Background: a wheel hub turns round a fixed planetary gear set. This part closes the fixed side, joins the outer ends of three planet pins and carries the inner ring of the outer wheel bearing.

Requirements, measured outward from the plane on which the pins' distance rings end:
1. Three pins, 10 mm in diameter, stand 3 mm proud on a 54 mm circle at 120 degrees, each with an M5 thread.
2. The planets turn up to -1.
3. Bearing 20 x 42 x 12 lies from +9 to +21. Its inner ring stands still and must be able to slide.
4. The turning cover leaves 76 mm diameter up to +9.
5. Bearing load 1.26 kN across the axis at +15; each pin adds up to 300 N sideways.
6. Greased, closed space; 40 a year.

A disc with a journal on it is lathe work, so I turn both from one piece of 7075-T6 bar and drill the pin holes from the same centre.

The disc is 72 mm across and 8 thick, which leaves 2 mm all round and 1 mm in front of the turning cover. Three pockets, 10.05 mm wide and 3.3 deep, take the pins without touching their ends. The 4.7 mm left under each pocket holds a countersunk M5, whose head stays flush because the cover passes so close.

A 25.5 mm step, 1 high, bears on the inner ring only. The journal is 19.99 mm and 12 long, so the still ring slides and its end play can be set. Bending at its root is 1,260 x 6 / 785 = 10 MPa. Pin pressure in a pocket is about (300 + 420) / 30 = 24 MPa, so the alloy has a wide margin.

The model, in OpenSCAD:

```openscad
// Stub plate. The plane on which the pins' distance rings end is at z = 224, and z points outward.

$fn = 96;
eps = 0.01;

MODULE = 1;
SUN_TEETH = 18;
PLANET_TEETH = 36;
PLANET_R = MODULE * (SUN_TEETH + PLANET_TEETH) / 2;
PLANET_ANGLES = [0, 120, 240];
STUB_BEARING_Z = 233;
STUB_Z = [224, 232];
PIN_POCKET = 3.3;
STILL_JOURNAL = 19.99;
PLATE_D = 72;
SHOULDER_D = 25.5;
PIN_HOLE_D = 10.05;
SCREW = 5;
CLEAR = 5.5;
EDGE = 0.5;
SHOULDER_EDGE = 0.3;

// Half section (radius, z), with a lead-in chamfer on each square outer corner.
STUB_PLATE = [
    [0, STUB_Z[0]],
    [PLATE_D / 2 - EDGE, STUB_Z[0]],
    [PLATE_D / 2, STUB_Z[0] + EDGE],
    [PLATE_D / 2, STUB_Z[1] - EDGE],
    [PLATE_D / 2 - EDGE, STUB_Z[1]],
    [SHOULDER_D / 2, STUB_Z[1]],
    [SHOULDER_D / 2, STUB_BEARING_Z - SHOULDER_EDGE],
    [SHOULDER_D / 2 - SHOULDER_EDGE, STUB_BEARING_Z],
    [STILL_JOURNAL / 2, STUB_BEARING_Z],
    [STILL_JOURNAL / 2, STUB_BEARING_Z + 12 - EDGE],
    [STILL_JOURNAL / 2 - EDGE, STUB_BEARING_Z + 12],
    [0, STUB_BEARING_Z + 12]
];

// Clearance hole and 90 degree countersink that go down from z = 0.
module countersink(size, clear, depth) {
    translate([0, 0, -depth])
        cylinder(d = clear, h = depth + eps);
    translate([0, 0, -1.12 * size])
        cylinder(r1 = 0, r2 = 1.12 * size + eps, h = 1.12 * size + eps);
}

module stub_plate() {
    difference() {
        rotate_extrude()
            polygon(STUB_PLATE);
        for (a = PLANET_ANGLES)
            rotate([0, 0, a])
                translate([PLANET_R, 0, 0]) {
                    translate([0, 0, STUB_Z[0] - eps])
                        cylinder(d = PIN_HOLE_D, h = PIN_POCKET + eps);
                    translate([0, 0, STUB_Z[1]])
                        countersink(SCREW, CLEAR, STUB_Z[1] - STUB_Z[0]);
                }
    }
}

stub_plate();
```
